Two side tubes of a kneeling frame have to be held parallel just below the knee. The piece between them seats at each end in a round socket, 12.2 mm across and 1.2 mm deep, and the socket floors are 135 mm apart. An M6 screw comes through each socket on its axis, reaches 12.5 mm past the floor, and is tightened to 5 N·m, a clamp of about 4.2 kN. With the wearer kneeling, the floor is 17 mm below the axis. The frame gets wet and dirty. We build 6,000 frames a year.

The length follows from the sockets: 135 mm, faced square, since these faces set the tubes' spacing. A 12 mm diameter drops into the 12.2 mm sockets with little play and stays well clear of the floor.

I turn it from thick drawn 6061-T6 tube with a 5 mm bore, the tapping size for M6, so no deep hole has to be drilled. Each end is tapped 16 mm deep; the screw uses 12.5 mm, about two diameters, and can't bottom.

A 0.3 mm chamfer outside and a countersink to 6.6 mm leave an end ring of 68 mm². Under 4.2 kN it bears 62 MPa, which the alloy carries easily. The chamfer also leads the bar into its socket.

The model, in CadQuery:

```python
"""Cross bar."""

import cadquery as cq

SPAN = 160  # between the tubes' centres
TUBE_D = 20
SCREW_D = 6
SCREW_PITCH = 1
SADDLE_WEB = 2.5
SOCKET_Y = (SPAN - TUBE_D) / 2 - SADDLE_WEB  # where the clamped faces lie
BAR_D, BAR_CHAMFER, BAR_THREAD = 12, 0.3, 16  # thick tube, bored to the tap's size
BAR_L = 2 * SOCKET_Y

bar = (
    cq.Workplane("XY")
    .cylinder(BAR_L, BAR_D / 2)
    .edges("%CIRCLE")
    .chamfer(BAR_CHAMFER)
    .faces(">Z")
    .workplane()
    .hole(SCREW_D - SCREW_PITCH)
)
for end in (">Z", "<Z"):
    bar = (
        bar.faces(end)
        .workplane()
        .cskHole(SCREW_D, SCREW_D + 2 * BAR_CHAMFER, 90, BAR_THREAD)  # M6
    )

result = bar
```
